- A fixed rest for the fixture that calibrates a robot arm's zero position.
- It sits on the inner face of an aluminium bracket, in a reamed 4 mm hole. The hole is 25 mm deep, right through, with a 0.5 mm chamfer at its mouth.
- The fixture rests on it 4 mm from the bracket's face and needs a flat at least 8 mm across.
- The arm passes 19 mm from the bracket's face.
- It is touched by hand tools only and carries no working load. It must never come loose over the goods.
- Dry hall; the resting face stays bare and must not rust.
- 450 a year.

The height of the rest is what counts, so the button has a shoulder that seats on the bracket and a head exactly 4 mm high. It is turned in one piece from 303 stainless bar and passivated, so the bare face needs no coating that could wear and change the height.

The head is 10 mm across. Its 0.5 mm chamfer leaves a 9 mm flat for the fixture, and the shoulder reaches well past the hole's 5 mm chamfer. The stud is 10 mm long and 4.025 mm thick, a press of 0.025 mm in the reamed hole, so no thread can work loose. A 0.5 mm chamfer on its tip starts it straight. With the head 4 mm high, the arm still passes 15 mm away.

CAD program (build123d, mm):

```python
"""Datum button."""

from build123d import *

LEAD = 0.5
PEG_D = 10
PEG_STUD_D = 4
PEG_STUD_L = 10
PEG_PRESS = 0.025
BUTTON_L = 4


def outline(points, plane=Plane.XY):
    """A face through points; a third number rounds that corner."""
    with BuildSketch(plane) as sketch:
        Polygon(*[p[:2] for p in points], align=None)
        for x, y, radius in (p for p in points if len(p) == 3):
            fillet(sketch.vertices().sort_by_distance((x, y, 0))[0], radius)
    return sketch.sketch


def half_section(points):
    """The half section of a round piece about z, from (diameter, z) points."""
    return outline([(d / 2, z) for d, z in points], Plane.XZ)


def peg_profile(length):
    stud = PEG_STUD_D + PEG_PRESS
    return [(stud - 2 * LEAD, -PEG_STUD_L), (stud, LEAD - PEG_STUD_L), (stud, 0), (PEG_D, 0), (PEG_D, length - LEAD), (PEG_D - 2 * LEAD, length)]


length = BUTTON_L

with BuildPart() as peg:
    revolve(half_section([(0, -PEG_STUD_L), *peg_profile(length), (0, length)]), Axis.Z)

result = peg.part
```
